Fitters must see a blown fuse without opening the block, and no tool laid on it may touch live metal. This part closes the top. Datum: centre of the base's rim, z up.

- Base outline: 92.5 x 37.5, corners R3.5, waisted by R12 arcs at x 0, y ±28.25, with R4 bosses at x -16.5 and 31, y ±18. It tapers in 1° from its foot, 13.5 below.
- A 2.5 x 10 screw, head 4.75 across, enters each boss 7.8 deep.
- Cables lie at z 0: one feed, at the -x end, y 0, or at either side, x -32; two outputs at the +x end, y ±7.5. Jackets 11.5; feed collars 14 across, bored 9.5, all three live, their faces 2.4 inside the base's outline.
- Clamp screws at x -32, y 0 and x 31.5, y ±7.5 may reach z 14. Fuses reach y ±13.6, z 5; blocks x ±40.75, z 9.
- Limit: z 21.
- The tool opens along z only. 100,000 a year.

Clear polycarbonate from a polished mould shows the fuses. The hood is 16.5 mm high with a 1.6 mm wall, so its ceiling at z 14.9 clears the clamp screws.

A skirt reaches 3.5 mm down round the base with about 0.2 mm of play and locates the cover, while the flange seats on the rim. Each screw head sits 0.8 mm deep in the 3 mm flange. That leaves 2.2 mm under it and sends 7.8 mm of the screw into the boss. The hood is recessed to a 3.1 mm radius round each screw, so the 4.75 mm head and its driver pass.

Arches cover the cables. Each opening is round above and runs out downward through the skirt, with sides drafted 3 degrees, so the tool needs no side cores. Inside, the hood is 28.3 mm wide against 27.2 mm over the fuses, and it flares wider at its foot.

The one feed cable leaves two of the three feed openings unused, each 12.5 mm across with a live collar 2.4 mm behind the base's outline, where a screwdriver's tip would touch live metal. So a web closes each feed opening. It hangs from the arch into the base's round saddle, 0.25 mm clear of it and about 1.1 mm in front of the collar. It thins from 1 mm at the top to 0.8 mm at its foot, so it leaves the tool along z. With the cover off, the fitter cuts out the one web in the cable's way with side cutters and leaves the other two. A web can't be put back, so moving the feed to another side later takes a new cover.

CAD program (build123d, mm):

```python
"""Cover. Its origin lies on the face that seats on the base's rim."""

from math import radians, tan
from build123d import *

DRAFT = 1
SHUT_DRAFT = 3
BOTTOM = (Align.CENTER, Align.CENTER, Align.MIN)
NEAR, FAR = SIDES = (-1, 1)
BASE_L = 92.5
BASE_W = 37.5
BASE_R = 3.5
BASE_WALL = 2.2
BOSS_XS, BOSS_Y, BOSS_R, BOSS_INNER_R = (-16.5, 31), 18, 4, 3
BOSSES = [(x, side * BOSS_Y) for side in SIDES for x in BOSS_XS]
WAIST_Y, WAIST_R = 28.25, 12
COVER_H, COVER_WALL = 16.5, 1.6
HOOD_L, HOOD_W, HOOD_R, HOOD_EDGE = 86, 31.5, 1.5, 1
SKIRT_IN, SKIRT_OUT, SKIRT_DROP, SKIRT_RISE, SKIRT_EDGE = 0.05, 1.85, 3.5, 1.3, 0.7
FLANGE_OUT, FLANGE_H, FLANGE_EDGE = 0.4, 3, 0.7
RECESS_R, RECESS_WALL = 3.1, 1.3
IN_MOUTH_R, OUT_MOUTH_R = 6.25, 6  # the outputs pass a 4 AWG jacket of 11.5
IN_ARCH_R, OUT_ARCH_R, ARCH_L, ARCH_EDGE = 9.25, 8.25, 3, 1.5
WEB_IN, WEB_T, WEB_GAP, WEB_LAP = 0.4, 0.8, 0.25, 0.5  # at a web's foot; the gap is to the base's saddle, the lap into the arch
FLARE = 25  # the hood widens at its foot, clear of the fuses
COVER_HOLE_D = 2.9
COUNTERBORE_D, COUNTERBORE_DEPTH = 5.3, 0.8
EJECTOR_XS, EJECTOR_Y, EJECTOR_D, EJECTOR_DEPTH = (-42, -12, 25, 42), 17, 2.5, 0.1
IN_X = -32
OUT_Y = 7.5


def mouth(x, y, z, inward):
    """The plane of a cable entry: its normal points the way the cable goes in, its y up."""
    return Plane((x, y, z), x_dir=Vector(0, 0, 1).cross(Vector(inward)), z_dir=inward)


def entries(z):
    """The five cable entries on the outside of the housing, each with the radii of its mouth and its arch."""
    return [(mouth(-BASE_L / 2, 0, z, (1, 0, 0)), IN_MOUTH_R, IN_ARCH_R),
            *[(mouth(IN_X, side * BASE_W / 2, z, (0, -side, 0)), IN_MOUTH_R, IN_ARCH_R) for side in SIDES],
            *[(mouth(BASE_L / 2, side * OUT_Y, z, (-1, 0, 0)), OUT_MOUTH_R, OUT_ARCH_R) for side in SIDES]]


def outline(grow=0, bosses=True):
    """The plan of the housing, with its waist and its four bosses."""
    with BuildSketch() as plan:
        RectangleRounded(BASE_L + 2 * grow, BASE_W + 2 * grow, BASE_R + grow)
        with GridLocations(0, 2 * WAIST_Y, 1, 2):
            Circle(WAIST_R - grow, mode=Mode.SUBTRACT)
        with Locations(*BOSSES):
            if bosses:
                Circle(BOSS_R + grow)
            else:
                Circle(BOSS_INNER_R, mode=Mode.SUBTRACT)
    return plan.sketch


def drafted(sketch, z0, z1, angle=DRAFT):
    """A prism from z0 to z1 that has the sketch's size at z0 and narrows toward z1."""
    foot = Plane((0, 0, z0), z_dir=(0, 0, z1 - z0))
    with BuildPart() as prism:
        with BuildSketch(Plane.XY.offset(z0)):
            add(sketch)
        extrude(amount=z1 - z0)
        draft(prism.faces().filter_by(Plane.XY, reverse=True), foot, angle)
    return prism.part


def rounded(part, radius):
    """The part with its top edges rounded."""
    return part.fillet(radius, part.faces().sort_by(Axis.Z)[-1].edges())


def plate(length, width, radius, x=0):
    with BuildSketch() as plan:
        with Locations((x, 0)):
            RectangleRounded(length, width, radius)
    return plan.sketch


def hood_plan(wall=0, recess_wall=0):
    """The plan of the hood at the flange, recessed beside each screw."""
    with BuildSketch() as plan:
        RectangleRounded(HOOD_L - 2 * wall, HOOD_W - 2 * wall, HOOD_R - wall / 4)
        with Locations(*BOSSES):
            Circle(RECESS_R + recess_wall, mode=Mode.SUBTRACT)
        fillet(plan.vertices().filter_by(lambda v: any(abs(v.X - x) < 2 * RECESS_R for x in BOSS_XS)), HOOD_R)
    return plan.sketch


def arches(wall=0):
    """Half barrels over the cable entries."""
    barrels = []
    for plane, _, radius in entries(0):
        with BuildPart() as barrel:
            with Locations(plane):
                Cylinder(radius - wall, 2 * (ARCH_L + COVER_WALL + wall))
            add(drafted(plate(BASE_L - 2 * wall, BASE_W - 2 * wall, 1), 0, COVER_H), mode=Mode.INTERSECT)
            front = barrel.faces().sort_by(Axis(plane.origin, plane.z_dir))[0]
            fillet(front.edges().filter_by(GeomType.LINE, reverse=True), ARCH_EDGE - 0.75 * wall)
        barrels.append(barrel.part)
    return barrels


def doorways(reach):
    """The cable openings of the cover: round above, open downward through the skirt."""
    with BuildPart() as ways:
        for plane, radius, _ in entries(0):
            shoulder = Vector(radius, 0).rotate(Axis.Z, SHUT_DRAFT)
            foot = shoulder.X + (shoulder.Y + SKIRT_DROP) * tan(radians(SHUT_DRAFT))
            with BuildSketch(plane.offset(BASE_WALL)):
                with BuildLine():
                    Polyline(shoulder, (foot, -SKIRT_DROP), (-foot, -SKIRT_DROP), (-shoulder.X, shoulder.Y))
                    ThreePointArc(shoulder, (0, radius), (-shoulder.X, shoulder.Y))
                make_face()
            extrude(amount=-BASE_WALL - reach, dir=plane.z_dir)
    return ways.part


def webs():
    """Webs that close the three feed openings down into the base's saddles; the fitter cuts out the one the cable needs."""
    sheets = []
    for plane, radius, _ in entries(0)[:3]:
        with BuildPart() as web:
            with BuildSketch(plane):
                Circle(radius + WEB_LAP)
                Rectangle(4 * radius, 2 * radius, align=(Align.CENTER, Align.MAX), mode=Mode.SUBTRACT)
                Circle(radius - WEB_GAP)
            extrude(amount=BASE_WALL, dir=plane.z_dir)
            front, back = 2 * WEB_IN, 2 * (WEB_IN + WEB_T)
            add(drafted(plate(BASE_L - front, BASE_W - front, 1), -radius, COVER_H, -DRAFT / 2), mode=Mode.INTERSECT)
            add(drafted(plate(BASE_L - back, BASE_W - back, 1), -radius, COVER_H, DRAFT / 2), mode=Mode.SUBTRACT)
        sheets.append(web.part)
    return sheets


def cover_outside():
    with BuildPart() as outside:
        add(rounded(drafted(outline(SKIRT_OUT), -SKIRT_DROP, SKIRT_RISE), SKIRT_EDGE))
        add(rounded(drafted(outline(FLANGE_OUT), SKIRT_RISE, FLANGE_H), FLANGE_EDGE))
        add(rounded(drafted(hood_plan(), FLANGE_H, COVER_H), HOOD_EDGE))
        add(arches())
        with Locations((0, 0, FLANGE_H)), Locations(*BOSSES):
            CounterBoreHole(COVER_HOLE_D / 2, COUNTERBORE_D / 2, COUNTERBORE_DEPTH, FLANGE_H)
    return outside.part


def cover_room():
    flare_in = COVER_WALL - FLANGE_H * tan(radians(FLARE))
    with BuildPart() as room:
        add(drafted(plate(HOOD_L - 2 * flare_in, HOOD_W - 2 * flare_in, 2 * HOOD_R), 0, FLANGE_H + 1, FLARE))
        with Locations(*BOSSES):
            Cone(RECESS_R + COVER_WALL, RECESS_R + 2 * COVER_WALL, COVER_H, align=BOTTOM, mode=Mode.SUBTRACT)
        add(drafted(outline(SKIRT_IN), -SKIRT_DROP, 0))
        add(rounded(drafted(hood_plan(COVER_WALL, RECESS_WALL), 0, COVER_H - COVER_WALL), HOOD_EDGE / 2))
        add(arches(COVER_WALL))
        with Locations(*[(x, side * EJECTOR_Y) for x in EJECTOR_XS for side in SIDES]):  # ejector marks under the flange
            Cylinder(EJECTOR_D / 2, EJECTOR_DEPTH, align=BOTTOM)
    return room.part


with BuildPart() as cover:
    add(cover_outside())
    add(cover_room(), mode=Mode.SUBTRACT)
    add(doorways(2 * SKIRT_OUT), mode=Mode.SUBTRACT)
    add(webs())

result = cover.part
```
